- Protects a speed controller on a drone's arm and holds a capacitor.
- Datum: controller's centre line in the arm's middle plane; x across, y outward, z up the arm.
- Controller: 30 mm wide, y 15 to 25, heat spreader from z -19 to 21. It must not creep along the arm: foam tape holds it to a saddle that is keyed in the arm.
- Keep open: phase joints at z = 28 (x = 0 and ±8.5), whose wires leave upward, and supply pads at z = -27.5.
- Capacitor: 12.5 mm across, 25 long, lying along x with its axis at y = 32.2, z = -20; glued.
- A 3.6 mm cable tie round the arm at z = 2 holds everything.
- Heat: spreader up to 80 °C, cooled by the open air.
- Annual need: 480.

The spreader needs air and the tie needs a firm band to press on. The cover is a U-shaped shell with 1.6 mm walls and 0.25 mm of play at each side of the controller. ASA stands the heat, and printing needs no tool.

Four 9 x 5 mm vents and two narrower ones open the outer face. They leave a solid band from z = -4.5 to 7.5, where the tie lies. Two ribs inside, 1.2 mm deep, stand 0.25 mm beyond the spreader's ends and stop the cover from creeping along the controller. The cover has no key to the arm itself: the saddle keeps the controller, and with it the cover, in place.

The outer wall ends at z = 23, so the phase joints stay open, while the side walls run on to z = 30 and guard them. The lower end stops at z = -25, above the supply pads. A shallow groove across the face beds the capacitor for gluing.

The cover prints standing on its lower end, so the U's walls rise straight from the bed.

The model, in CadQuery:

```python
"""Controller cover."""

import cadquery as cq

ESC_W, ESC_FROM, ESC_TO, ESC_IN, ESC_OUT = 30, -19, 21, 15, 25
COVER_T, COVER_PLAY = 1.6, 0.25
COVER_HALF, COVER_OUT = ESC_W / 2 + COVER_PLAY + COVER_T, ESC_OUT + COVER_T
CAP_D = 12.5
CAP_AT = (32.2, -20)

low, brow, high = -25, 23, 30
inner = ESC_W / 2 + COVER_PLAY
cover = (
    cq.Workplane("XY", origin=(0, 0, low))
    .polyline([
        (-COVER_HALF, ESC_IN), (-COVER_HALF, COVER_OUT), (COVER_HALF, COVER_OUT), (COVER_HALF, ESC_IN),
        (inner, ESC_IN), (inner, ESC_OUT), (-inner, ESC_OUT), (-inner, ESC_IN),
    ])
    .close()
    .extrude(high - low)
)
cover = cover.cut(
    cq.Workplane("XY", origin=(0, ESC_OUT, brow))
    .box(2 * inner, 2 * COVER_OUT, high, centered=(True, True, False))
)  # open over the phase terminals

# ribs at both ends of the heat spreader
for z, tip in ((ESC_FROM - COVER_PLAY - 0.6, 0.6), (ESC_TO + COVER_PLAY + 1.2, 0.4)):
    cover = cover.union(
        cq.Workplane("YZ")
        .polyline([(ESC_OUT, z - 1.2), (ESC_OUT, z + tip), (ESC_OUT - 1.2, z + tip), (ESC_OUT - 1.2, z)])
        .close()
        .extrude(inner, both=True)
    )

cover = cover.cut(
    cq.Workplane("XZ", origin=(0, COVER_OUT, 0))
    .pushPoints([(x, z) for x in (-7, 7) for z in (-7, 10)])
    .slot2D(9, 5)
    .pushPoints([(-6, 18), (6, 18)])
    .slot2D(10, 2.4)
    .extrude(COVER_T)
)
cover = cover.cut(
    cq.Workplane("YZ").moveTo(*CAP_AT).circle(CAP_D / 2 + 0.02).extrude(COVER_HALF, both=True)
)  # the capacitor's bed

result = cover
```
